A slip clutch protects the servo that closes a robot gripper. This is its driving half, fixed to the servo's shaft. Heights are from the shaft's end, positive away from the servo.

- The shaft has 25 spline teeth, 5.9 mm over tips and 5.4 at roots, 4.2 mm long, with an M3 thread inside.
- The servo's bearing boss ends at -4.5 mm.
- A friction ring, 25 mm outside, 16 inside and 1.5 thick, presses on this part at +0.5 mm with 49 N. It must be kept central.
- A shoulder screw with a 4 mm shoulder and M3 thread clamps the part to the shaft. Its shoulder must seat at +1.5 mm.
- The clutch slips at up to 0.25 N m, dry, whenever a student forces the jaws. The face must not score.
- 1,000 a year.

The friction face has to run true to the spigot that centres the ring, so both are turned in one set-up from 6061 bar. The spline is broached afterwards. Hard anodising keeps the dry lining from scoring the aluminium. The socket is plugged in the bath: a coat 0.05 mm thick grows outward by half of that, which would narrow the socket by 0.05 mm, and it has only 0.04 mm of play on the shaft.

The disc is 28 mm across, which gives the 25 mm ring 1.5 mm to spare all round. The spigot is 15.8 mm across, 0.2 under the ring's bore, and rises 1 mm above the face. That is less than the ring's thickness, so it can't touch whatever carries the ring. Its top is also the seat for the shoulder screw, whose thread passes through a 3.2 mm hole.

Below, the body reaches 4.2 mm down the shaft and stays 0.3 clear of the servo's boss. The socket has a lead-in at its mouth and a 1 mm groove at its floor for the broach's chips.

The part in OpenSCAD (millimetres):

```openscad
// Clutch hub. z = 0 is the end of the servo's shaft. The lining runs on its face, round the spigot.

$fn = 96;

SPLINE_TEETH = 25;
SPLINE_D = 5.9;
SPLINE_ROOT = 5.4;
SPLINE_L = 4.2;
SPLINE_PLAY = 0.04;
// a groove that takes the broach's chips, and a lead-in
SPLINE_RELIEF_D = 7;
SPLINE_RELIEF = 1;
SPLINE_MOUTH_D = 6.2;
HORN_WEB = 1.5;
EDGE = 0.3;
CLUTCH_D = 28;
HUB_FACE = 0.5;
LINING_BORE = 16;
LINING_PLAY = 0.2;
HUB_BORE = 3.2;
eps = 0.01;

function polar(radius, angle) = radius * [cos(angle), sin(angle)];

// Corners of the 25T servo spline.
function spline_points(play = 0) = [
    for (k = [0 : 2 * SPLINE_TEETH - 1])
        polar(((k % 2 == 1 ? SPLINE_ROOT : SPLINE_D) + play) / 2, 180 * k / SPLINE_TEETH)
];

// The room for a servo's shaft, from its end at z = 0 down: chip groove, teeth and lead-in.
module spline_socket() {
    translate([0, 0, -SPLINE_L - eps])
        linear_extrude(SPLINE_L + eps)
            polygon(spline_points(SPLINE_PLAY));
    translate([0, 0, -SPLINE_RELIEF])
        cylinder(d = SPLINE_RELIEF_D, h = SPLINE_RELIEF);
    translate([0, 0, -SPLINE_L - eps])
        cylinder(r1 = SPLINE_MOUTH_D / 2 + eps, r2 = SPLINE_MOUTH_D / 2 - 1, h = 1 + eps);
}

module hub_body() {
    rim = CLUTCH_D / 2;
    spigot = (LINING_BORE - LINING_PLAY) / 2;
    rotate_extrude()
        polygon([
            [0, -SPLINE_L],
            [rim - EDGE, -SPLINE_L],
            [rim, -SPLINE_L + EDGE],
            [rim, HUB_FACE],
            [spigot, HUB_FACE],
            [spigot, HORN_WEB - EDGE],
            [spigot - EDGE, HORN_WEB],
            [0, HORN_WEB]
        ]);
}

difference() {
    hub_body();
    translate([0, 0, -SPLINE_L - 1])
        cylinder(d = HUB_BORE, h = SPLINE_L + HORN_WEB + 2);
    spline_socket();
}
```
